Please design the back half of a toy robot's head, which a child turns 30° each way. Datum: the seam plane with the face; x from the middle, heights from the floor.

- Seam half widths: 12 at 217, 19.5 at 228, 21.5 at 238, 18.5 at 253, 8.5 at 262; top 263.5.
- Face: 3.9 mm spigots, 1.2 long, at (±11.7, 225.5), for 2 x 8 screws from behind, heads 3.8.
- Tabs centred on the seam, with 2.5 mm holes: crown, 1.2 thick, at (±7.8, 245.5); ears, 1.6 thick, at (±14.5, 237.5).
- The crown fills a rear opening from (±3.5, 242) to (±10.5, 259) and upward. The ears are 21 mm round, from x ±17.5 outward.
- Trunk collar: 2 thick, top at 215.4, bore 12.3, with a 12 x 1.5 O-ring on it. Four 0.8 mm wires pass through.

200,000 a year.

At this volume the shell is moulded in ABS with a 2 mm wall, drawn straight off the seam.

Half of the neck is part of it: a 12 mm journal in the collar's bore, a 16 mm flange below the collar that keeps the head on, and a 16 mm shoulder at height 216.5. The shoulder stands about 1.1 above the collar, so it squeezes the 1.5 mm ring, which brakes the head. An 8 mm bore takes the wires.

Crown and ears need no screws. Four pins, 2.4 mm thick, stand on posts and reach 2.2 past the seam; the tabs hang on them until the face closes over. Ribs behind the crown's tab back it up.

The face's spigots enter 4.05 mm nests. The screw heads seat 2.6 behind the seam, at the bottom of tubes, so 6.6 mm of each screw reaches into the face: 1.2 in its spigot and 5.4 past the seam.

The model, in CadQuery:

```python
"""Head back."""

import math
import cadquery as cq


def both_sides(half):
    """An outline that is symmetric about x = 0, from its right half."""
    return (*half, *((-x, y) for x, y in reversed(half) if x))


def arch(*half):
    """A symmetric half section, from its corners between the seam and the middle."""
    return (*half, *((1 - x, z) for x, z in reversed(half) if x != 0.5))


WALL = 2
RIB = 1.2
DRAFT, BOSS_DRAFT = 1, 0.6
PLAY = 0.15  # a side, in moulded bearings
LEAD_IN = 0.3  # chamfer on bores, pegs and spigots
SCREW_D, SCREW_HEAD, SCREW_BOSS = 2, 3.8, 4.2  # thread-forming screws
SEAT, SPIGOT = 2.6, 1.2  # from the seam to a screw's head; how far a boss nests in the other half
RING_GAP = 1.15
HEAD = (
    (217, -12, 12, 25, 13), (221, -16, 16, 27.5, 18), (228, -19.5, 19.5, 27, 22), (238, -21.5, 21.5, 27, 24), (246, -21, 21, 26, 22.5),
    (253, -18.5, 18.5, 22.5, 19), (258, -14.5, 14.5, 17.5, 14.5), (262, -8.5, 8.5, 10, 8.5), (263.5, -3, 3, 3.5, 3))
HEAD_SHAPE, HEAD_BLEND = arch((0, 0), (0.01, 0.35), (0.12, 0.74), (0.35, 1)), 0.33
CROWN = both_sides(((3.5, 242), (10.5, 259), (10.5, 268)))  # from behind
CROWN_PINS, EAR_PIN_X = ((-7.8, 245.5), (7.8, 245.5)), 14.5
CROWN_RIB = (8.6, 9.9, 249.8, 252.6)  # each half has two, and the crown's tab lies between them
EAR_Y = 237.5
EAR_D = 21
EAR_FOOT = 17.5
TAB = 1.6
HEAD_SCREWS = ((-11.7, 225.5), (11.7, 225.5))
NECK_D, NECK_BORE, NECK_FLANGE = 12, 8, 16  # a greased O-ring on the neck brakes the head
COLLAR_Y = 215.5
HEAD_PINS = (*CROWN_PINS, (-EAR_PIN_X, EAR_Y), (EAR_PIN_X, EAR_Y))
NECK_FLANGE_Y = (COLLAR_Y - WALL - 2.1, COLLAR_Y - WALL - 0.35)
NECK_RING_Y = COLLAR_Y - 0.15 + RING_GAP / 2


def slope(degrees):
    return math.tan(math.radians(degrees))


def outline(points, z, r, grow):
    """A polygon at height z, moved outward by grow, with corners of radius r."""
    wire = cq.Wire.makePolygon([cq.Vector(x, y, z) for x, y in points], close=True).offset2D(grow, "intersection")[0]
    return wire.fillet2D(r, wire.Vertices())


def post(at, d, z0, z1, draft=BOSS_DRAFT):
    """A round post of diameter d at z0 that narrows toward z1 by the draft."""
    high = abs(z1 - z0)
    return cq.Solid.makeCone(d / 2, d / 2 - high * slope(draft), high, cq.Vector(*at, z0), cq.Vector(0, 0, z1 - z0))


def turned(profile, at):
    """A profile of (radius, z) revolved about an axis along Z."""
    return cq.Workplane("XZ").polyline(profile).close().revolve(360, (0, 0, 0), (0, 1, 0)).translate((*at, 0))


def profile(rows):
    """Close rows on smooth curves that pass through the given ones without overshooting them."""
    given = [(y, -x0, x1, above, below) for y, x0, x1, above, below in rows]
    steps = [math.hypot(b[0] - a[0], max(abs(v - u) for u, v in zip(a[1:], b[1:]))) for a, b in zip(rows, rows[1:])]
    rates = [[(v - u) / h for u, v in zip(a, b)] for a, b, h in zip(given, given[1:], steps)]
    slopes = [rates[0], *([2 * p * q / (p + q) if p * q > 0 else 0 for p, q in zip(a, b)] for a, b in zip(rates, rates[1:])), rates[-1]]
    fine = []
    for k, h in enumerate(steps):
        for t in (i / 40 for i in range(40)):
            fine.append([(1 + 2 * t) * (1 - t) ** 2 * a + t * (1 - t) ** 2 * h * p + t * t * (3 - 2 * t) * b + t * t * (t - 1) * h * q for a, b, p, q in zip(given[k], given[k + 1], slopes[k], slopes[k + 1])])
    return [*fine, list(given[-1])]


def between(table, keys, key):
    k = min(max(sum(other <= key for other in keys), 1), len(keys) - 1)
    share = min(max((key - keys[k - 1]) / (keys[k] - keys[k - 1]), 0), 1)
    return [a + (b - a) * share for a, b in zip(table[k - 1], table[k])]


def sunk(depth):
    """Evenly spaced rows of the surface that lies depth under the head's skin."""
    fine = profile(HEAD)
    heights, rows = [r[0] for r in fine], []
    low, high = heights[0] + depth, heights[-1] - depth
    for y in (low + (high - low) * k / 200 for k in range(201)):
        near = [[v - depth * math.cos(a) for v in between(fine, heights, y + depth * math.sin(a))[1:]] for a in (k * math.pi / 30 for k in range(-15, 16))]
        rows.append([y, *((min if depth > 0 else max)(column) for column in zip(*near))])
    run = [0]
    for a, b in zip(rows, rows[1:]):
        run.append(run[-1] + math.dist(a, b))
    count = min(max(round(run[-1] / 4), 14), 22)
    return [between(rows, run, run[-1] * k / count) for k in range(count + 1)]


def half_section(row, lean, past):
    """The outline of the head's back half at one row; it starts and ends that far past the seam."""
    y, left, right, _, high = row
    corners = [cq.Vector(-left + (left + right) * x, y + lean * high * z, high * z) for x, z in HEAD_SHAPE]
    first, last = (a + (a - b) * (past / b.z) for a, b in (corners[:2], corners[:-3:-1]))
    poles = [first, *(at + (near - at) * HEAD_BLEND for a, at, b in zip(corners, corners[1:], corners[2:]) for near in (a, at, b)), last]
    # where the uniform cubic B-spline of these poles passes its knots
    inner = poles[2:-2]
    points = [
        first,
        poles[1] * (1 / 4) + poles[2] * (7 / 12) + poles[3] * (1 / 6),
        *((a + b * 4 + c) * (1 / 6) for a, b, c in zip(inner, inner[1:], inner[2:])),
        poles[-2] * (1 / 4) + poles[-3] * (7 / 12) + poles[-4] * (1 / 6),
        last,
    ]
    curve = cq.Edge.makeSpline(
        points,
        tangents=[(poles[1] - first) * 3, (last - poles[-2]) * 3],
        parameters=[float(k) for k in range(len(points))],
        scale=False,
    )
    return cq.Wire.assembleEdges([curve, cq.Edge.makeLine(curve.endPoint(), curve.startPoint())])


def leans(rows):
    return [slope(DRAFT) * (1 - 2 * (row[0] - rows[0][0]) / (rows[-1][0] - rows[0][0])) for row in rows]


def hull(depth=0):
    """The back half of the head, standing on +Z and running a little past the seam; its ends lean by the draft."""
    rows = sunk(depth)
    past = 2 + depth / 3 + abs(rows[0][0]) / 200
    return cq.Workplane(obj=cq.Solid.makeLoft([half_section(row, lean, past) for row, lean in zip(rows, leans(rows))]))


def well(at, foot=40):
    """The tube in which a screw's head lies."""
    return post(at, SCREW_HEAD + 0.4 + 2 * RIB, -0.5, foot, -BOSS_DRAFT)


def counterbore(at, room=2 * PLAY):
    r, shank = SCREW_HEAD / 2 + 0.2, (SCREW_D + room) / 2
    return turned(((0, SPIGOT), (shank, SPIGOT), (shank, SEAT), (r, SEAT), (r + 40 * slope(BOSS_DRAFT), 40), (0, 40)), at)


def nest(at, room=PLAY):
    """A hole with a lead-in at its mouth, for the end of the other half's boss."""
    r = (SCREW_BOSS - 0.3 + room) / 2
    return turned(((0, -0.1), (r + LEAD_IN + 0.1, -0.1), (r, LEAD_IN), (r, SPIGOT), (0, SPIGOT)), at)


def rib(x0, x1, y0, y1, top, foot=40):
    """A rib that hangs from a shell's wall down to top."""
    wide, long, grow = x1 - x0, y1 - y0, 2 * (foot - top) * slope(BOSS_DRAFT)
    return (
        cq.Workplane("XY", origin=((x0 + x1) / 2, (y0 + y1) / 2, top))
        .rect(wide, long)
        .workplane(offset=foot - top)
        .rect(wide + grow, long + grow)
        .loft(ruled=True)
    )


def crown_window():
    return cq.Solid.makeLoft([outline(CROWN, -3, 1.5, 0.05), outline(CROWN, 40, 1.5, 0.05 + 43 * slope(BOSS_DRAFT))], True)


def head_half():
    (low, high), neck, flange = NECK_FLANGE_Y, NECK_D / 2, NECK_FLANGE / 2

    crown_rib = rib(*CROWN_RIB, TAB / 2)
    hollow = hull(WALL).cut(crown_rib).cut(crown_rib.mirror("YZ"))
    for at in HEAD_SCREWS:
        hollow = hollow.cut(well(at))
    for at in HEAD_PINS:
        hollow = hollow.cut(post(at, 3.7, TAB / 2 + 0.05, 40, -BOSS_DRAFT))

    neck_stub = (
        cq.Workplane("XY")
        .polyline([
            (0, low - 0.4), (flange, low), (flange, high), (neck, high + 0.12), (neck, NECK_RING_Y + RING_GAP / 2),
            (flange, NECK_RING_Y + RING_GAP / 2 + 0.04), (flange, 218.2), (0, 218.2)])
        .close()
        .revolve(360, (0, 0, 0), (0, 1, 0))
    )
    under_seam = cq.Workplane("XY", origin=(0, 240, -10)).box(100, 100, 20)
    half = hull().cut(hollow).union(neck_stub).cut(under_seam)

    # notches for the ears and the neck's bore
    for side in (1, -1):
        half = half.cut(cq.Workplane("YZ", origin=(side * (EAR_FOOT - 0.6), EAR_Y, 0)).circle((EAR_D + 0.2) / 2).extrude(side * 8))
    half = half.cut(cq.Workplane("XZ", origin=(0, 220, 0)).circle(NECK_BORE / 2).extrude(12))

    for at in HEAD_PINS:
        half = half.union(post(at, 2.4, TAB, -2.2, 1))
    for at in HEAD_SCREWS:
        half = half.cut(nest(at)).cut(counterbore(at))
    return half.cut(crown_window())


result = head_half().mirror("XY")
```
